- Inside a drone's belly a left and a right landing leg meet end to end. This piece joins them, so that their bending moments cancel each other and stay out of the frame.
- Legs: tubes of 16 mm outside diameter on one axis, each ending 0.5 mm from the middle. They are pushed in from the sides, blind, at assembly.
- A clamp holds each leg; the clamps' inner faces are 96 mm apart.
- Height available: 10.5 mm above and below the axis, to the frame plate and the shell's floor. Over the middle the plate has an opening 52 mm wide, which is free to reach through while the legs go in.
- Load: 410 N upward on each leg's foot, 288 mm outside its clamp's centre.
- Legs must come out again for repair.
- 200 a year.

The moment to carry across the gap is 410 N x 288 mm = 118 N m, and the room allows no more than 21 mm of diameter. A sleeve of 20 mm outside and 16.1 mm bore has a section modulus of 456 mm³, so it sees 259 MPa. In 6061-T6 that would be nearly at yield; 7075-T6, at 503 MPa, leaves a factor of 1.9.

It is sawn from tube, then faced and bored in the lathe from both ends, since the fit on the legs matters. With 0.1 mm of play the legs slide in and out by hand, and little movement is lost before the sleeve takes load.

At 95 mm it fills the space between the clamps with 0.5 mm to spare at each end. They hold it lengthwise and the legs hold it across, so it needs no fastening. Until a leg is in, though, it lies loose on the shell's floor, 0.5 mm low, and can roll aside. The small chamfers in the bore catch a leg that is up to 0.55 mm off, which covers the drop but not the rolling. So a finger through the frame plate's opening must steer the sleeve until the first leg has entered.

The model, in build123d:

```python
"""Leg sleeve."""

from build123d import *

CUT = Mode.SUBTRACT
LEAD_IN = 0.5
CLAMP_X = 60
CLAMP_L = 24
LEG_SLEEVE_D, LEG_SLEEVE_L, LEG_SLEEVE_BORE = 20, 2 * CLAMP_X - CLAMP_L - 1, 16.1


def tube(diameter, wall, length):
    with BuildPart() as stock:
        with BuildSketch():
            Circle(diameter / 2)
            Circle(diameter / 2 - wall, mode=CUT)
        extrude(amount=length)
    return stock.part


def ring(bore, outside, width):
    return tube(outside, (outside - bore) / 2, width)


with BuildPart() as sleeve:
    add(ring(LEG_SLEEVE_BORE, LEG_SLEEVE_D, LEG_SLEEVE_L))
    chamfer(sleeve.edges().filter_by(GeomType.CIRCLE).group_by(SortBy.RADIUS)[0], LEAD_IN)

result = sleeve.part
```
